A tension spring takes part of the weight off a robot's vertical slide. It hangs between two of these posts, one on the fixed plate and one on the slide.

What the post has to do:
- Screw into an M4 thread, at least 7.5 mm deep, in a flat aluminium face.
- Hold the spring's hook with its middle 8 mm from that face. The wire is 0.9 mm thick and the hook 6.2 mm wide inside.
- Carry 11 to 20 N sideways, changing with every stroke, without letting the hook wander off.
- Stay within the 16 mm between plate and slide.
- Be fitted from its free end, where there is no room for a spanner at the side.

It works indoors and dry, and 400 are used a year.

This is a small round part with a thread, so it is turned from bar. Stainless 303 cuts freely and needs no plating that a moving hook would wear through.

The body is 6 mm in diameter, so the 6.2 mm hook just slips over it. It then drops into a groove 1.5 mm wide and 4.6 mm across at the root, centred 8 mm from the face. The spring's pull keeps it there. At 12 mm long, the body leaves 4 mm of the gap free.

The M4 stud is 6 mm long. A 3 mm relief under the shoulder lets the post seat flat. Even if the relief carried all the bending, the stress at its far end would be 20 N × 9.5 mm × 32 / (π × 3³) = 72 MPa, which is low for this steel.

A slot 1 mm wide in the free end takes a screwdriver.

The part in OpenSCAD (millimetres):

```openscad
// Spring post.

$fn = 96;

SPRING_W = 8;
POST_D = 6;
POST_L = 12;
POST_STUD = 6;
POST_NECK = 4.6;
POST_GROOVE = 1.5;
POST_SLOT = [1, 1.2];  // wide, deep
STUD_D = 4;
RELIEF_D = 3;
CHAMFER = 0.5;
eps = 0.01;

module post() {
    groove_z = SPRING_W - POST_GROOVE / 2;

    difference() {
        rotate_extrude()
            polygon([
                [0, -POST_STUD],
                [STUD_D / 2 - CHAMFER, -POST_STUD],
                [STUD_D / 2, -POST_STUD + CHAMFER],
                // the thread's relief
                [STUD_D / 2, -POST_GROOVE],
                [RELIEF_D / 2, -POST_GROOVE],
                [RELIEF_D / 2, 0],
                [POST_D / 2, 0],
                // the hook's groove
                [POST_D / 2, groove_z],
                [POST_NECK / 2, groove_z],
                [POST_NECK / 2, groove_z + POST_GROOVE],
                [POST_D / 2, groove_z + POST_GROOVE],
                [POST_D / 2, POST_L - CHAMFER],
                [POST_D / 2 - CHAMFER, POST_L],
                [0, POST_L]
            ]);

        // for a screwdriver
        translate([-POST_D / 2 - eps, -POST_SLOT[0] / 2, POST_L - POST_SLOT[1]])
            cube([POST_D + 2 * eps, POST_SLOT[0], POST_SLOT[1] + eps]);
    }
}

post();
```
